We need the piece that joins a rail foot to the clip holding a busbar, and carries shield current between them: 20 A, with high-frequency content from motor drives.

Measure from the foot's first rivet hole, at the foot's flat top. The foot is 10 wide, has 3.1 holes at 0 and 16, and ends at 21. A screwdriver opening ends at -6.7 and must stay free.

The clip's floor is 1 thick, with its underside 24 above the foot's top. It has a 3.1 hole at 58. Its outer end, at 72.8, has a round notch of radius 1.55 centred at 73.6. One rivet holds the clip, so this piece must also keep it from turning.

The busbar puts 20 N downward at 65. No lasting bend is allowed, and the piece may weigh 30 g at most. Volume is 50,000 a year.

High-frequency current keeps to the surface, where magnetic steel resists far more than copper, so the arm is copper ETP. Flat 10 x 3 bar matches the foot's width and needs only piercing, cranking and cropping in one die.

At the hole at 16, the load gives 20 × 49 / 10.35 = 95 MPa, against about 200 for half-hard bar. A 5 mm bar would weigh about 38 g, over the limit; this one weighs about 23 g.

Two opposite 45° bends raise the bar by 21, which with its own thickness makes the 24 to the clip. They keep both lands parallel and use less copper than an upright riser. The inside radius is 3, one thickness. The arm starts at -4.2, clear of the screwdriver opening.

A lug 3 wide is staked up from the tip into the clip's notch and spread to 3.7 over the floor. With the rivet, it stops the clip from turning. The pit below it is where the punch pushes the copper up.

The part in FreeCAD (millimetres):

```python
"""Arm.

The origin is the middle of the bar's end on the foot; the brief's datum, the first rivet hole at the foot's top,
lies at x = 4.2, z = -1.5. LENGTH and the constants with an X for place count from the foot's nose, 27 before that hole.
"""

import FreeCAD as App
import Part
from FreeCAD import Vector
from math import cos, radians, sin, tan

LENGTH = 101.3
SHEET = 1
BAR_W, BAR_T, BAR_EDGE_R = 10, 3, 0.4  # flat copper bar EN 13601, as the busbar
ARM_X, CRANK_X, RISE, CRANK, ARM_R, CORNER_R = 22.8, 51, 21, 45, 3, 0.8
SETBACK = (ARM_R + BAR_T / 2) * tan(radians(CRANK / 2))
ARM_FLATS = [CRANK_X - ARM_X - SETBACK, RISE / sin(radians(CRANK)) - 2 * SETBACK,
             LENGTH - CRANK_X - RISE / tan(radians(CRANK)) - SETBACK]
ARM_TURNS = [(CRANK, ARM_R), (-CRANK, ARM_R)]
LUG_X, LUG_D, PIT_H = 100.6, 3, 1.4  # staked up into the clip's notch, so that the clip can't turn
STAKE_D, STAKE_H = 3.7, 0.3  # where the lug spreads over the clip's floor
FOOT_RIVET_XS, CLIP_RIVET_X = (27, 43), 85
HOLE_D = 3.1


def step(length, angle):
    """A move in the XZ plane, at an angle from +x toward +z."""
    return Vector(length * cos(radians(angle)), 0, length * sin(radians(angle)))


def bent_strip(width, thickness, flats, turns, edge_r):
    """A strip whose middle leaves the origin along +x; positive turns go toward +z."""
    sides, starts, ends = [], [], []
    for side in (-thickness / 2, thickness / 2):
        start, heading = Vector(0, -width / 2, side), 0
        starts.append(start)
        end = start + step(flats[0], heading)
        edges = [Part.LineSegment(start, end).toShape()]
        for (turn, radius), flat in zip(turns, flats[1:]):
            start = end
            r = radius + thickness / 2 + (-side if turn > 0 else side)
            middle = start + step(2 * r * sin(radians(abs(turn) / 4)), heading + turn / 4)
            end = start + step(2 * r * sin(radians(abs(turn) / 2)), heading + turn / 2)
            edges.append(Part.Arc(start, middle, end).toShape())
            heading += turn
            start, end = end, end + step(flat, heading)
            edges.append(Part.LineSegment(start, end).toShape())
        sides.append(edges)
        ends.append(end)
    lower, upper = sides
    profile = Part.Face(Part.Wire([*lower, Part.LineSegment(*ends).toShape(),
                                   *reversed(upper), Part.LineSegment(*starts).toShape()]))
    strip = profile.extrude(Vector(0, width, 0))
    # the long edges; those of the two ends have no extent in x
    return strip.makeFillet(edge_r, [e for e in strip.Edges if e.BoundBox.XLength > edge_r])


def cranked_bar():
    bar = bent_strip(BAR_W, BAR_T, ARM_FLATS, ARM_TURNS, BAR_EDGE_R)
    reach = RISE + BAR_T
    outline = Part.makeBox(LENGTH - ARM_X, BAR_W, 2 * reach, Vector(0, -BAR_W / 2, -reach))
    outline = outline.makeFillet(CORNER_R, [e for e in outline.Edges if e.BoundBox.ZLength > reach])
    bar = bar.common(outline)
    for x in (*FOOT_RIVET_XS, CLIP_RIVET_X):
        bar = bar.cut(Part.makeCylinder(HOLE_D / 2, 2 * reach, Vector(x - ARM_X, 0, -reach)))
    return bar


tip, top = LENGTH - ARM_X, RISE + BAR_T / 2


def half_slot(z, across, height):
    """A slot with one round end, cut off flat at the arm's tip."""
    x, r = LUG_X - ARM_X, across / 2
    wire = Part.Wire([
        Part.LineSegment(Vector(tip, r, z), Vector(x, r, z)).toShape(),
        Part.Arc(Vector(x, r, z), Vector(x - r, 0, z), Vector(x, -r, z)).toShape(),
        Part.LineSegment(Vector(x, -r, z), Vector(tip, -r, z)).toShape(),
        Part.LineSegment(Vector(tip, -r, z), Vector(tip, r, z)).toShape(),
    ])
    return Part.Face(wire).extrude(Vector(0, 0, height))


arm = cranked_bar()
arm = arm.cut(half_slot(top - BAR_T, LUG_D, PIT_H))  # pit
arm = arm.fuse(half_slot(top, LUG_D, SHEET))  # lug
arm = arm.fuse(half_slot(top + SHEET, STAKE_D, STAKE_H))  # its spread top

result = arm.removeSplitter()
Part.show(result)
```
